- Leads a robot's cables up through its slewing joint and keeps the joint's oil away from them.
- Heights run down from the top of the column's floor, on the slewing axis.
- Held by the column: a 90 mm bore from 0 to 28 below. Nothing may stand above the floor.
- Surrounded by a hollow shaft of 100 bore, from 49 to 216 below, turning at up to 900 rpm.
- Sealed in the fixed base by a 90 x 110 x 12 lip seal, from 223 to 235 below. The base's bore under it is 100.
- Inside: a cable bundle 56 across, which twists by 185° each way.
- The column turns at 21 rpm at most.
- 100 a year.

Between a 56 mm bundle and a 100 mm shaft there is room for a thin wall only. I take 90 outside, which is the seal's size, and an 80 bore. That leaves 5 mm to the spinning shaft and 12 mm round the cables, so they can twist freely.

Seamless S355 tube is turned outside; its bore stays as bought. The top 30 mm is ground to 90.09, so it is a press fit in the column and needs no screws in the oil. The rest is 90.00 and slides through the bore during assembly. The running surface for the lip is ground too.

The tube is 246 long. Its top is flush with the floor, and it ends 11 mm below the seal, so the lip never runs near the edge. But the tube comes down into the seal from above. A 0.5 mm chamfer would leave a nose 89 across, which can catch the lip and fold it, and then oil runs down to the cables. So the lower end is a smooth cone 7 mm long, from 90 down to 85, with its edges rounded to 1 mm; it starts 4 mm below the seal and leaves 2.5 mm of wall at the tip. Blackening protects it without adding thickness.

The model, in CadQuery:

```python
"""Cable tube. z runs up the slewing axis from the underside of the robot's foot; the top of the column's floor is at z = 446."""

import cadquery as cq

LEAD_IN = 0.5

COLUMN_FLOOR = 446
START, SEAT = 200, 416
TUBE_D, SEAT_D, BORE_D = 90, 90.09, 80
SEAL_CONE, CONE_EDGE = (2.5, 7), 1  # the smooth lower end that opens the seal's lip: narrower all round by, and long; the radius of its edges

narrower, long = SEAL_CONE
r, seat_r, bore_r = TUBE_D / 2, SEAT_D / 2, BORE_D / 2

# the half section as (radius, z) points
points = [
    (r - narrower, START),
    (r, START + long),
    (r, SEAT),
    (seat_r, SEAT),
    (seat_r, COLUMN_FLOOR - LEAD_IN),
    (seat_r - LEAD_IN, COLUMN_FLOOR),
    (bore_r + LEAD_IN, COLUMN_FLOOR),
    (bore_r, COLUMN_FLOOR - LEAD_IN),
    (bore_r, START + LEAD_IN),
    (bore_r + LEAD_IN, START),
]

result = (
    cq.Workplane("XZ")
    .polyline(points)
    .close()
    .revolve(360, (0, 0, 0), (0, 1, 0))
    # both edges of the tip and the crest of the cone; between them lies the bore's lead-in
    .edges("%CIRCLE")
    .filter(lambda e: min(abs(e.Center().z - z) for z in (START, START + long)) < 0.1)
    .fillet(CONE_EDGE)
)
```
